- Clamps a 3 mm rubber splash skirt against the rim of a brush deck.
- The skirt's outside follows two half circles of 121 mm radius, centres 216 mm apart, with straight sides between. It is open for 60 mm in the middle of the rear.
- Only four M4 screws hold it: 70 mm either side of the middle, front and rear. Round each end there is no screw for about 460 mm.
- The skirt's top edge is 11 mm above the screws. It has upright slots, so that it can be moved up behind the clamp; the clamp itself stays where it is.
- Always wet, with detergent. It is loosened and tightened many times.
- 300 robots a year, one on each.

Four screws alone would let the rubber gape between them, above all round the ends. A continuous band presses it on all the way, but only if its ends are drawn together: the four screws push the straight sides inward and don't shorten the band, so with them alone it would stand off round the ends by about as much as they squeeze the rubber. Each rear end is therefore turned out as an ear 12 mm long with a 4.5 mm hole, and the two rear screws pass through level slots, 4.5 mm high and 10 mm long, that run away from the opening. A stainless M4 x 80 screw, threaded over its whole length, and a lock nut across the opening draw the band tight round both ends. The slots let each end come in by 5.5 mm; to follow rubber that is squeezed by 1 mm, a half circle needs 3.1.

The front screws are tightened first, then the band is drawn over wetted rubber, and the rear screws are tightened last. The draw screw is turned only until the band lies on the rubber all round. A pull of 60 N presses with 0.5 N on each millimetre where the curve begins at the rear, and with less toward the front, because the rubber holds the band back. It bends the ears at their roots with 150 N/mm², and 304 yields at about 210. Ears that lean have been pulled too hard.

I use 304 stainless and leave it bare, because a coat would chip each time the skirt is reset. The strip is laser-cut, 1 mm thick and 18 mm high, brushed on its edges, and rolled at both ends to lie on the 121 mm radius. The ears are folded to an inside radius of 1 mm, and their corners are rounded, because a hand works there. At 1 mm it still follows the rubber when it is drawn tight.

It is centred on the screws, so it ends 2 mm below the skirt's top edge. Its front holes are round, 4.5 mm, and its rear slots are as high, so that they fix its height while the skirt slides behind it. At the rear it stops at the skirt's opening, 40 mm past the last screw on each side.

The part in build123d (millimetres):

```python
"""Skirt strap. z = 0 is the brush deck's top face, 22 above the screws; the rear is toward +y."""

from build123d import *

SIDES = (-1, 1)
BRUSH_X = 108
BRUSH_DECK_Z = 115
BRUSH_DECK_R = 118
RIM_T = 2
SKIRT_T = 3
STRAP_T = 1
STRAP_H = 18
SKIRT_GAP = 60
SKIRT_SCREW_X = 70
SKIRT_SCREW_Z = 93
EAR_L = 12  # out from the strap's outer face
EAR_HOLE = 7  # its middle, from the same face: the draw screw's head passes over the rear screws
EAR_R = 1  # inside the fold
EAR_CORNER_R = 4
REAR_SLOT = 10  # lets each rear end be drawn in by 5.5


def at(point, way, x_dir=None):
    """A place whose z points the given way."""
    return Plane(point, x_dir=x_dir, z_dir=way).location


def bore(places, d, depth, lead=0):
    """Drills into the part being built, down the -z of each place, from lead above it."""
    add([p * Solid.make_cylinder(d / 2, depth + lead, Plane.XY.offset(-depth)) for p in places], mode=Mode.SUBTRACT)


SKIRT_FIXES = [at((s * SKIRT_SCREW_X, way * BRUSH_DECK_R, SKIRT_SCREW_Z - BRUSH_DECK_Z), (0, way, 0), (0, 0, -1)) for s in SIDES for way in SIDES]
inside = BRUSH_DECK_R + SKIRT_T
t = STRAP_T
top = SKIRT_SCREW_Z - BRUSH_DECK_Z + STRAP_H / 2
height = STRAP_H
hole = 4.5
reset = 0

r = inside + t / 2
with BuildPart() as strip:
    with BuildSketch(Plane.XY.offset(top)) as plan:
        SlotCenterToCenter(2 * BRUSH_X, 2 * r + t)
        SlotCenterToCenter(2 * BRUSH_X, 2 * r - t, mode=Mode.SUBTRACT)
        with Locations((0, r)):
            Rectangle(SKIRT_GAP, 20, mode=Mode.SUBTRACT)
        for s in SIDES:  # the rear ends, turned out as ears
            with Locations((s * (SKIRT_GAP + t) / 2, inside)):
                Rectangle(t, t + EAR_L, align=(Align.CENTER, Align.MIN))
            for x, y, radius in ((SKIRT_GAP / 2, inside, EAR_R + t), (SKIRT_GAP / 2 + t, inside + t, EAR_R)):
                fillet(plan.vertices().sort_by_distance((s * x, y, 0))[0], radius)
    extrude(amount=-height)
    fillet(strip.edges().filter_by(Axis.X).group_by(Axis.Y)[-1], EAR_CORNER_R)
    bore([at((s * (SKIRT_GAP / 2 + t), inside + t + EAR_HOLE, SKIRT_SCREW_Z - BRUSH_DECK_Z), (s, 0, 0)) for s in SIDES], hole, t + 1, lead=1)  # draw screw
    bore(SKIRT_FIXES[::2], hole, RIM_T + 1, lead=SKIRT_T + STRAP_T + 1)  # the front two
    with BuildSketch(Plane.XZ.offset(-BRUSH_DECK_R)):  # the rear two: slots that run away from the opening
        with Locations([(s * (SKIRT_SCREW_X + (REAR_SLOT - hole) / 2), SKIRT_SCREW_Z - BRUSH_DECK_Z) for s in SIDES]):
            SlotOverall(REAR_SLOT, hole)
    extrude(amount=-SKIRT_T - 2 * t, mode=Mode.SUBTRACT)
    if reset:
        with BuildSketch([Plane(p) for p in SKIRT_FIXES]):
            SlotCenterPoint((reset / 2, 0), (reset, 0), hole)
        extrude(amount=t, mode=Mode.SUBTRACT)

result = strip.part
```
